- Joins the two decks and the tray of a small indoor robot on its right, and carries the right wheel and its motor.
- Datum: the plate's inner face, on the floor under the axle; y to the tail, z up.
- Main deck: underside z 130, edge 0.5 inboard; M3 at y -63 and 79, 9.5 inboard. An M2 nut hangs under it at y -76.5, 9.5 inboard.
- Top deck: underside z 213; M3 at y ±19.5, 9 inboard.
- Bearing housing, outside, at z 82.5: 26 pilot, three M3 on a 36 circle, one of them toward the tail.
- Motor mount, inside: four M3, 44 (y) x 62 (z) about the axle.
- Tray: M3 at y 49 and 65, z 78; a tongue at y 31 to 39, z 65 to 67.
- Ranger, outside, at y 10, z 198: holes 37 apart, level; its lead's 8.0 x 4.8 plug passes 7.9 below.
- Tyre: from 25 outboard.
- Loads: 75 N down from the top deck; 93 N up at the tyre, 41 outboard; 3.9 N m motor reaction.
- 200 a year.

One flat plate can hold the axle, motor, tray and both decks in register, because a laser cuts all their holes in one setting. I use 2 mm 5052-H32, folded and powder coated.

The wheel's 93 N acts 41 mm outboard and bends the plate with 3.8 N m. At axle height about 103 mm of metal remains beside the holes. If it all bends there, the stress is 3,813 / (103 x 2² / 6) = 56 MPa, well below yield.

Two tabs fold inward under the main deck and one under the top deck. Between them the plate runs on upward past the main deck's edge as a post. Notches part the post from the lower tabs, 3 mm wide in front and 16 mm behind, so that each can fold without tearing. The tabs have 4.2 mm holes for pressed-in M3 nuts, so the decks are screwed on from above. The front tab is notched round the M2 nut.

The tongue's slot has 0.4 mm of play at each end. It locates the plate before any screw is in.

The model, in build123d:

```python
"""Right side plate."""

from functools import cache
from math import cos, radians, sin
from build123d import *

THICK = 2
CLEAR = {2: 2.4, 3: 3.4, 4: 4.5}  # screw clearance holes
CLINCH_HOLE = 4.2  # M3 self-clinching nuts and standoffs
DECK_Z = 132
DECK_SCREW_X, DECK_SCREW_Y = 94.5, (-63, 79)
TOP_Z = 215
TOP_SCREW_X, TOP_SCREW_Y = 95, (-19.5, 19.5)
PYRO_LENS_Y = 2
SIDE_X, SIDE_TAB = 104, 14  # inner face; flat length of the inward tabs
SIDE_FRONT, SIDE_REAR, SIDE_BOTTOM = -83, 89, 44
POST_FRONT, POST_REAR_LOW, POST_REAR_HIGH, REAR_TAB_FRONT = -40, 42, 66, 58
SLOT_Y, SLOT_LENGTH, SLOT_Z = 6.5, 58, (168.5, 181.5)
SIDE_RANGER_AT = (10, 198)
SENSOR_BOARD = (48, 30)
SONAR_HOLES = (42, 24)
SONAR_PLUG = (0, -8)
RANGER_HOLES = 37
LEAD_SLOT, LEAD_SLOT_Y = (8.5, 5.2), 7.9  # behind the tab of the ranger's circuit board; passes the three-way KK housing at the far end of the ranger's lead
LENS_PEGS = [(-10, 0), (10, 0)]
TRAY_Z = 65
TRAY_FRONT = 31
TRAY_SCREW_Y = (49, 65)
TRAY_SCREW_Z = 78
TRAY_TONGUE, TONGUE_PLAY = 8, 0.4  # a tongue at each front corner enters a slot in the side plate
WHEEL_D = 165
AXLE_Z = WHEEL_D / 2
MOUNT_SCREWS = (44, 62)
HOUSING_PILOT = 26
HOUSING_PCD = 36


def grid(size, at=(0, 0)):
    """The four corners of a rectangle."""
    return [(at[0] + i * size[0] / 2, at[1] + j * size[1] / 2) for j in (1, -1) for i in (-1, 1)]


def circle(d, angles, at=(0, 0)):
    return [(at[0] + d / 2 * cos(radians(a)), at[1] + d / 2 * sin(radians(a))) for a in angles]


HOUSING_HOLES = circle(HOUSING_PCD, (0, 120, 240))
BOARDS = {
    "Controller board": dict(size=(112, 102), screw=3, holes=[(-51, -22), (0, -14), (51, -22), (-51, 34), (0, 34), (51, 34)], plugs={
        "J1": ("Supply plug", -50, 12, 90), "J2": ("Plug 10", 27, 46, 0), "J3": ("Plug 4", 51, 10, 90), "J4": ("Ribbon plug", 0, -27, 0),
        "J5": ("Angled plug", -43, -44, 0), "J6": ("Angled plug", -8.5, -44, 0), "J7": ("Angled plug", 43, -44, 0),
        "J8": ("Plug 4", -48, 46, 0), "J9": ("Plug 4", 6, 46, 0), "J10": ("Plug 4", 48, 46, 0),
        "J11": ("Plug 3", -50, -36, 0), "J12": ("Plug 3", -40.5, -36, 0), "J13": ("Plug 3", 40.5, -36, 0), "J14": ("Plug 3", 50, -36, 0),
        "J15": ("Plug 3", -51, -8, 90), "J16": ("Plug 3", 51, -8, 90), "J17": ("Plug 3", -42, 24, 90),
        "J18": ("Plug 3", -10.5, -36, 0), "J19": ("Plug 3", 19.5, -36, 0), "J20": ("Plug 4", -21, -36, 0), "J21": ("Plug 4", 30, -36, 0),
        "J22": ("Servo plug", 10, -36, 0), "J23": ("Servo plug", -12, 46, 0),
        "J24": ("Angled plug", -31.5, -44, 0), "J25": ("Angled plug", -20, -44, 0), "J26": ("Angled plug", 31.5, -44, 0), "J27": ("Plug 2", -51, 24, 90)}),
    "Driver board": dict(size=(68, 56), screw=3, holes=grid((60, 48)), plugs={
        "J1": ("Inlet plug", 27.5, -8, -90), "J2": ("Power plug", 13, 22, 0), "J3": ("Power plug", -10, 22, 0), "J4": ("Plug 10", -25, 0, 90),
        "J5": ("Supply plug", 27.5, 7, 90), "SW1": ("Plug 2", -19, -23, 0)}),
    "Power board": dict(size=(56, 40), screw=3, holes=grid((48, 32)), plugs={
        "J1": ("Battery socket", 0, 9, 0), "J2": ("Switch plug", 0, -10, 0), "J3": ("Converter plug", -14, -2, -90), "J4": ("Power plug", 22, 0, 90), "J5": ("Plug 2", -24, -2, 90)}),
    "Multimedia board": dict(size=(38, 56), screw=3, holes=grid((30, 48)), plugs={
        "J1": ("Plug 4", -15, 8, 90), "J2": ("Plug 4", 0, -24, 0), "J3": ("Plug 4", -15, -8, 90), "J4": ("Plug 4", 0, 24, 0), "J5": ("Plug 4", 15, 10, 90)}),
    "Audio board": dict(size=(32, 52), screw=3, holes=grid((24, 44)), plugs={"J1": ("Plug 4", 0, 22, 0), "J2": ("Plug 2", -3.5, -22, 0), "J3": ("Plug 2", 3.5, -22, 0)}),
    "Serial board": dict(size=(50, 30), screw=3, holes=grid((42, 22)), plugs={"J1": ("Plug 4", -10, -11, 0), "J2": ("D-sub plug", 0, 5.9, 180)}),
    "Remote board": dict(size=(30, 30), screw=2, holes=grid((24, 24)), plugs={"J1": ("Plug 4", 0, 10, 0)}),
    "Temperature board": dict(size=(24, 30), screw=2, holes=[(-9, 12), (-9, -12), (9, -12)], plugs={"J1": ("Plug 3", 0.5, 7, 0)}),
    "Tilt board": dict(size=SENSOR_BOARD, screw=2, holes=grid(SONAR_HOLES), plugs={"J1": ("Plug 4", -15, 0, 90)}),
    "Sonar board": dict(size=SENSOR_BOARD, screw=2, holes=grid(SONAR_HOLES), plugs={"J1": ("Plug 4", *SONAR_PLUG, 0)}, under=True),
    "Pyro board": dict(size=SENSOR_BOARD, screw=2, holes=grid(SONAR_HOLES), pegs=[(x, y + PYRO_LENS_Y) for x, y in LENS_PEGS], plugs={"J1": ("Plug 3", 0, -11, 0)}, under=True),
}
RADIO_HOLES = (36, 36)
DECK_BOARDS = {"Controller board": (0, 5, 10), "Driver board": (45, 90, 6), "Multimedia board": (81, 6, 6), "Audio board": (-80, 6, 6), "Serial board": (48, 138, 6),
               "Radio board": (-56, 104, 6), "Remote board": (-82.5, -88.5, 4), "Temperature board": (-53.5, -88.5, 4), "Tilt board": (63, -74, 4)}


def fixings(board):
    """Screw size and hole centres, on the deck, of a board that stands on it."""
    x, y, _ = DECK_BOARDS[board]
    spec = BOARDS.get(board, dict(screw=3, holes=grid(RADIO_HOLES)))
    return spec["screw"], [(x + u, y + v) for u, v in spec["holes"]]


SIDEWAYS = Plane((0, 0, 0), (0, 1, 0), (1, 0, 0))  # sketches in y and z


def wall(plane, t, corners, mode=Mode.ADD):
    """A flat wall from the plane to t above it. A corner is (x, y) or (x, y, radius)."""
    with BuildSketch(plane) as outline:
        Polygon(*[c[:2] for c in corners], align=None)
        for x, y, radius in (c for c in corners if len(c) > 2):
            fillet(outline.vertices().sort_by_distance((x, y, 0))[0], radius)
    extrude(outline.sketch, amount=t, dir=plane.z_dir, mode=mode)


def fold(plane, t, at, heading, width, angle):
    """A bend that leaves a wall at a point, toward a heading in its plane; a positive angle turns up. Gives the plane of the next wall: origin at the middle of its root, y outward."""
    out = plane.x_dir * cos(radians(heading)) + plane.y_dir * sin(radians(heading))
    root = Plane(plane.from_local_coords(at), out.cross(plane.z_dir), plane.z_dir)
    hinge = Axis(root.from_local_coords((0, 0, 2 * t if angle > 0 else -t)), root.x_dir * (1 if angle > 0 else -1))
    section = Face(Wire.make_polygon([root.from_local_coords((x * width / 2, 0, z)) for x, z in ((-1, 0), (1, 0), (1, t), (-1, t))]))
    revolve(section, hinge, abs(angle))
    turn = Axis((0, 0, 0), hinge.direction)
    return Plane(hinge.position + (root.origin - hinge.position).rotate(turn, abs(angle)), root.x_dir, root.z_dir.rotate(turn, abs(angle)))


def flange(plane, t, at, heading, width, angle, length, radius=2):
    """A bend and a plain tab beyond it; gives the tab's plane."""
    tab = fold(plane, t, at, heading, width, angle)
    wall(tab, t, [(-width / 2, 0), (width / 2, 0), (width / 2, length, radius), (-width / 2, length, radius)])
    return tab


def holes(plane, depth, points, d):
    with BuildSketch(plane) as pattern:
        with Locations(*points):
            Circle(d / 2)
    extrude(pattern.sketch, amount=depth, dir=plane.z_dir, mode=Mode.SUBTRACT)


def windows(plane, depth, points, size, radius=1.5):
    with BuildSketch(plane) as pattern:
        with Locations(*points):
            RectangleRounded(*size, radius)
    extrude(pattern.sketch, amount=depth, dir=plane.z_dir, mode=Mode.SUBTRACT)


@cache
def make_left_side_plate():
    """Its origin lies on the floor under the axle, in its inner face."""
    low, high, relief = DECK_Z - 3 * THICK, TOP_Z - 3 * THICK, 3
    tabs = [(SIDE_FRONT, POST_FRONT - relief), (REAR_TAB_FRONT, SIDE_REAR)]
    with BuildPart() as plate:
        wall(SIDEWAYS, THICK, [
            (-36, SIDE_BOTTOM, 6), (52, SIDE_BOTTOM, 6), (73, 68, 6), (73, 101, 4), (SIDE_REAR, 108, 3), (SIDE_REAR, low), (tabs[1][0], low),
            (tabs[1][0], low - 3, 1.2), (POST_REAR_LOW, low - 3, 1.2), (POST_REAR_LOW, DECK_Z), (POST_REAR_HIGH, high), (POST_FRONT, high),
            (POST_FRONT, low - 3, 1.2), (tabs[0][1], low - 3, 1.2), (tabs[0][1], low), (SIDE_FRONT, low), (SIDE_FRONT, 112, 3), (-72, 103, 6)])
        for start, end in tabs:
            flange(SIDEWAYS, THICK, ((start + end) / 2, low), 90, end - start, -90, SIDE_TAB)
        flange(SIDEWAYS, THICK, ((POST_FRONT + POST_REAR_HIGH) / 2, high), 90, POST_REAR_HIGH - POST_FRONT, -90, SIDE_TAB)
        under_deck, under_top = Plane.XY.offset(DECK_Z - 2 * THICK), Plane.XY.offset(TOP_Z - 2 * THICK)
        holes(under_deck, THICK, [(DECK_SCREW_X - SIDE_X, y) for y in DECK_SCREW_Y], CLINCH_HOLE)
        holes(under_top, THICK, [(TOP_SCREW_X - SIDE_X, y) for y in TOP_SCREW_Y], CLINCH_HOLE)
        x, y = fixings("Remote board")[1][0]
        windows(under_deck, THICK, [(-x - SIDE_X - 4, y)], (14, 6), 2.5)  # passes a board's nut
        windows(SIDEWAYS, THICK, [(SLOT_Y, z) for z in SLOT_Z], (SLOT_LENGTH, 4), 1)
        axle = SIDEWAYS.shift_origin((0, 0, AXLE_Z))
        holes(axle, THICK, [(0, 0)], HOUSING_PILOT + 0.2)
        holes(axle, THICK, HOUSING_HOLES, CLEAR[3])
        holes(axle, THICK, grid(MOUNT_SCREWS), CLEAR[3])
        holes(SIDEWAYS, THICK, [(y, TRAY_SCREW_Z) for y in TRAY_SCREW_Y], CLEAR[3])
        windows(SIDEWAYS, THICK, [(TRAY_FRONT + TRAY_TONGUE / 2, TRAY_Z + THICK / 2)], (TRAY_TONGUE + 2 * TONGUE_PLAY, THICK + TONGUE_PLAY), 0.4)
        holes(SIDEWAYS, THICK, circle(RANGER_HOLES, (0, 180), SIDE_RANGER_AT), CLEAR[3])
        windows(SIDEWAYS, THICK, [(SIDE_RANGER_AT[0], SIDE_RANGER_AT[1] - LEAD_SLOT_Y)], LEAD_SLOT, 0.8)
    return plate.part


@cache
def make_right_side_plate():
    with BuildPart() as plate:
        add(make_left_side_plate())
        mirror(about=Plane.YZ, mode=Mode.REPLACE)
    return plate.part


result = make_right_side_plate()
```
